The charging dock of a robot cleaner needs a housing between its base and its cap. Infrared beams leave forwards from a board inside, at z 50 and above, and must get through, but nobody should see the electronics.

Datum: dock's centre on the floor, x away from the robot, y to the robot's left; mm. The base's top is at z 2.8. Under the housing its plan has round ends, 121 along y by 43; in front it runs on under the robot to x -82. Its locating rib follows an outline of 116.7 x 38.7, 2 high, but stands only within y ±20 and beyond y 48. The cap's underside is at z 93, 117.6 x 39.6, with a rib 113.3 x 35.3 reaching 2 down. Screws pull cap and base together through two pairs of posts, which meet at z 74.

Two contact strips, 8 wide, leave forwards at y ±30, below z 8.1. Each lies on a sill of the base, 8.6 wide and up to z 7.6, which stands in the line of the front wall. The socket's plate, 15 wide, fills the right end up to z 23. The robot may push the front with 10 N at z 26. Yearly 100,000.

Polycarbonate can be dyed so that it looks black yet passes infrared. The whole housing then serves as the window, with no separate pane to make and fit. It is also tough enough for a robot that noses into it.

The part is a tube with 2 mm walls, open at both ends, so one core from below forms the inside. At 0.6° of draft it loses 0.9 mm a side up to z 85. The last 8 mm lean in at 6° to meet the smaller cap.

The ribs of base and cap locate it from inside with 0.15 mm to spare. Only towards the left does the base's rib leave its foot free, and there the contacts' sills stop it after 0.3 mm. The screws between base and cap hold it, so it needs no bosses, which would also have shaded the beams.

Posts that meet at z 74 would do so just as the cap touches the housing, 90.2 mm above the base, so a housing moulded 0.2 mm short would rattle by as much. I therefore ask the cap's designer to end its posts 0.4 mm higher, at z 74.4. The cap then lands on the housing before the posts meet, even if the housing is 0.2 mm short, and the screws clamp it.

Three notches open at the lower edge: two 9.2 mm wide up to z 8.6 for the contacts, and one 15.6 mm wide up to z 23.2 for the socket's plate.

The part in CadQuery (millimetres):

```python
"""Dock tower."""

import math
import cadquery as cq

SIDES = (1, -1)  # left, right
DRAFT = 0.6
WALL = 2
PAD_Y = 30
DOCK_D = 43
DOCK_W = 121
DOCK_H = 95
BASE_TOP = 2.8
JACK_PLATE = (15, 23)
LEAF_Z = 7.6
LEAF_W = 8


def slope(height):
    """How far a drafted wall leans over this height."""
    return abs(height) * math.tan(math.radians(DRAFT))


SHOULDER, CAP_UNDER, SHOULDER_DRAFT = DOCK_H - 10, DOCK_H - WALL, 6


def stadium(inset, z0, z1, draft=DRAFT):
    """The slot lies at z0, and the feature narrows toward z1."""
    return (
        cq.Workplane("XY", origin=(0, 0, z0))
        .slot2D(DOCK_W - 2 * inset, DOCK_D - 2 * inset, 90)
        .extrude(z1 - z0, taper=draft)
    )


def tower_body(inset):
    lower = stadium(inset, BASE_TOP, SHOULDER)
    upper = stadium(inset + slope(SHOULDER - BASE_TOP), SHOULDER, CAP_UNDER, SHOULDER_DRAFT)
    return lower.union(upper)


jack_y0, jack_y1 = -DOCK_W, -DOCK_W / 2 + 8
jack_notch = (
    cq.Workplane("XY", origin=(0, 0, BASE_TOP))
    .center(0, (jack_y0 + jack_y1) / 2)
    .rect(JACK_PLATE[0] + 0.6, jack_y1 - jack_y0)
    .extrude(JACK_PLATE[1] + 0.2 - BASE_TOP, taper=DRAFT)
)

leaf_notches = (
    cq.Workplane("XY", origin=(0, 0, BASE_TOP))
    .pushPoints([(-DOCK_D / 2, s * PAD_Y) for s in SIDES])
    .rect(DOCK_D, LEAF_W + 1.2)
    .extrude(LEAF_Z + 1 - BASE_TOP, taper=DRAFT)
)

result = tower_body(0).cut(tower_body(WALL)).cut(jack_notch).cut(leaf_notches)
```
